A furnace's boat rides on a level arm that must stay square to its lift column, as the arm presses a seal shut at the top. Two of these side pieces join arm to saddle, passing outside a fixed shield 204 mm wide that stands between them; saddle and arm are both 214 mm wide. Measure y out from the column and z up from the saddle's underside. The saddle fills y 30 to 54, z 0 to 200, the arm y 70 to 483, z 66 to 91.4. Their flanks have M6 threads behind 8 mm reamed seats, at y 42, z 9 and 191, and at y 90 and 380, z 78.7. The arm takes up to 1,090 N at y 383, its own weight included. At the top of travel a hood leaves only 117 mm of height beyond y 113. The arm carries a round cap, 380 mm across and centred at y 383, on springs that let it sink to the arm's top. 300 a year.

Stiffness and squareness matter more than strength, so I use a deep plate on edge: 12.7 mm 6061 aluminium, milled to outline. It is 200 mm high at the saddle and tapers to about 30 mm at the tip, at y 433, past the load. The upper edge slopes down early and passes under the hood by about 13 mm. From there it runs level with the arm's top, below the cap.

Each cheek carries 545 N. At y 140 the moment is 545 x 0.243 = 132 N m on a section 79 mm high, about 10 MPa even if the arm gave no help.

The upper and lower saddle screws are 182 mm apart, so the moment there loads each with about 1 kN. Shoulder screws in 8.02 mm reamed holes take this in shear. An 8.00 mm shoulder has 0.02 mm of play there, which lets the load drop by less than 0.1 mm. The holes are reamed with cheek, arm and saddle clamped square together. The pieces then stay a set, which is the price of needing no adjustment.

The part in FreeCAD (millimetres):

```python
"""Elevator cheek."""

import FreeCAD as App
import Part
from FreeCAD import Vector


def pair(middle, apart):
    return (middle - apart / 2, middle + apart / 2)


PLATE_13 = 12.7
PLATE_16 = 15.88
TUBE = 50.8
MAIN_W = 900
INNER_X = MAIN_W / 2 - TUBE
SADDLE_HIGH = 200
SADDLE_Y0 = 30
SADDLE_Y1 = 54
REACH = INNER_X - PLATE_16  # from the column's face to the furnace's axis
ELEVATOR_ARM_Z0 = 66
ELEVATOR_ARM_Z1 = 66 + 25.4
# corners (y, z) or (y, z, radius)
CHEEK = [
    (SADDLE_Y0, 0),
    (70, 0, 40),
    (REACH + 50, ELEVATOR_ARM_Z0 - 4),
    (REACH + 50, ELEVATOR_ARM_Z1),
    (120, ELEVATOR_ARM_Z1, 30),
    (60, SADDLE_HIGH),
    (SADDLE_Y0, SADDLE_HIGH),
]
CHEEK_HOLES = [
    *(((SADDLE_Y0 + SADDLE_Y1) / 2, z) for z in pair(SADDLE_HIGH / 2, 182)),
    *((y, (ELEVATOR_ARM_Z0 + ELEVATOR_ARM_Z1) / 2) for y in (90, 380)),
]
SHOULDER_FIT = 8.02

profile = Part.makePolygon([Vector(0, p[0], p[1]) for p in CHEEK + CHEEK[:1]])
cheek = Part.Face(profile).extrude(Vector(PLATE_13, 0, 0))

for y, z, r in (p for p in CHEEK if len(p) == 3):
    middle = Vector(PLATE_13 / 2, y, z)
    corner = [e for e in cheek.Edges if (e.CenterOfMass - middle).Length < 0.001]
    cheek = cheek.makeFillet(r, corner)

holes = [
    Part.makeCylinder(SHOULDER_FIT / 2, PLATE_13 + 2, Vector(-1, y, z), Vector(1, 0, 0))
    for y, z in CHEEK_HOLES
]
cheek = cheek.cut(holes)

result = cheek
Part.show(result)
```
